In a hollow robot joint, this shaft joins the motor to the reducer's input. It turns at up to 3,000 rpm with 1.25 N m.

All z are from the reducer's input face, toward the rear.

- Reducer input: outside 34, six M3 threads on a 27.5 circle.
- Motor rotor: bore 40, from z 3 to 25, to be bonded.
- Rear ball bearing 17 × 26 × 5, from z 30, to be bonded.
- Brake disc: D-bore for a 17 shaft, flat 8.0 from the axis; it floats between z 37 and 43 and brakes with 0.8 N m.
- Encoder hub: centred on the 17 diameter, screwed on M16 × 0.5 against a shoulder at z 44.8. It must come off.
- Nothing beyond z 48.
- A 12 mm tube passes through at another speed; its 12 × 18 × 4 bearing sits in this shaft from z 0.1, to be bonded.
- 300 a year.

Everything on this shaft must run true to one axis, so I turn it from C45 bar in steps that fall toward the rear; each neighbour slides on from its own end.

A 2.5 mm collar reaches over the reducer's 34 mm input and centres it; six screws through a 16 mm thick hub clamp it. The rotor sits on 39.96 mm against a shoulder. Only 13 mm of it is bonded, but 1.25 N m is just 63 N at that radius, over 1,600 mm² of glue.

The shaft then drops to 20, which leaves the screw heads 1 mm, and to 16.96 for bearing and brake. A 13 mm bore clears the tube by 0.5 all round. The flat leaves 1.5 mm of wall, plenty for 0.8 N m.

The tube's bearing has its seat in the front face, 18.04 wide. At the tail, a 0.9 mm relief lets the thread run out, so the encoder hub seats hard on its shoulder. The shaft ends at 47.8.

The part in FreeCAD (millimetres):

```python
"""Large rotor shaft. z runs toward the rear; the reducer's input face lies at z = 45.5 here."""

import FreeCAD as App
import Part
from FreeCAD import Vector

in_d, in_pcd, in_z = 34, 27.5, 45.5  # reducer
rotor_bore = 40  # motor
shoulder, journal_d, shaft_bore, wall_z, hub_l = 20, 17, 13, 75.5, 16  # rotor shaft and rear bearing
brake_t, tube_bearing, tube_bearing_w = 12, 18, 4
FIT, GLUE_GAP = 0.05, 0.04  # play on the diameter of spigots and of bonded seats
CAN_WALL = 6
ROTOR_Z, COLLAR_L = 48.5, 2.5
SHAFT_FLAT = 0.5
DISC_Z = 1.6
DISC_FLOAT = 0.6
HUB_THREAD = 3
HUB_PITCH = 0.5
HUB_RELIEF = 0.9
CLEAR = {2: 2.4, 2.5: 2.9, 3: 3.4, 4: 4.5, 6: 6.6, 8: 9}

brake_z = wall_z + CAN_WALL
brake_top = brake_z + brake_t
shaft_end = brake_top - 0.2
thread, thread_z = journal_d - 1, shaft_end - HUB_THREAD  # the motor hub's thread and shoulder


def profile(*corners):
    """Half section for a revolve about z: corners (r, z), or (r, z, chamfer)."""
    points = []
    for k, corner in enumerate(corners):
        here = Vector(corner[0], 0, corner[1])
        if len(corner) == 3:
            for side in (corners[k - 1], corners[(k + 1) % len(corners)]):
                direction = (Vector(side[0], 0, side[1]) - here).normalize()
                points.append(here + direction * corner[2])
        else:
            points.append(here)
    return Part.Face(Part.makePolygon(points + points[:1]))


start, hub_end = in_z - COLLAR_L, in_z + hub_l
recess, collar, hub, journal = (in_d + FIT) / 2, rotor_bore / 2 + 3, (rotor_bore - GLUE_GAP) / 2, (journal_d - GLUE_GAP) / 2
relief, race, race_end = thread / 2 - 0.7 * HUB_PITCH, (tube_bearing + GLUE_GAP) / 2, in_z + tube_bearing_w + 0.1

section = profile(
    (recess, start, 0.3), (collar, start, 0.3), (collar, ROTOR_Z), (hub, ROTOR_Z), (hub, hub_end, 0.3), (shoulder / 2, hub_end),
    (shoulder / 2, wall_z), (journal, wall_z), (journal, thread_z, 0.1), (relief, thread_z), (relief, thread_z + HUB_RELIEF),
    (thread / 2, thread_z + HUB_RELIEF), (thread / 2, shaft_end, 0.3), (shaft_bore / 2, shaft_end), (shaft_bore / 2, race_end + 0.5),
    (race - 1, race_end + 0.5), (race - 1, race_end), (race, race_end), (race, in_z, 0.3), (recess, in_z))
part = section.revolve(Vector(0, 0, 0), Vector(0, 0, 1), 360)

hole = Part.makeCylinder(CLEAR[3] / 2, hub_l, Vector(in_pcd / 2, 0, in_z))
holes = [hole.rotated(Vector(0, 0, 0), Vector(0, 0, 1), 360 * k / 6) for k in range(6)]

# flat for the brake disc
flat_z = brake_z + DISC_Z - DISC_FLOAT
flat = Part.makeBox(2, journal_d, thread_z - flat_z, Vector(journal_d / 2 - SHAFT_FLAT, -journal_d / 2, flat_z))

result = part.cut(holes + [flat])
Part.show(result)
```
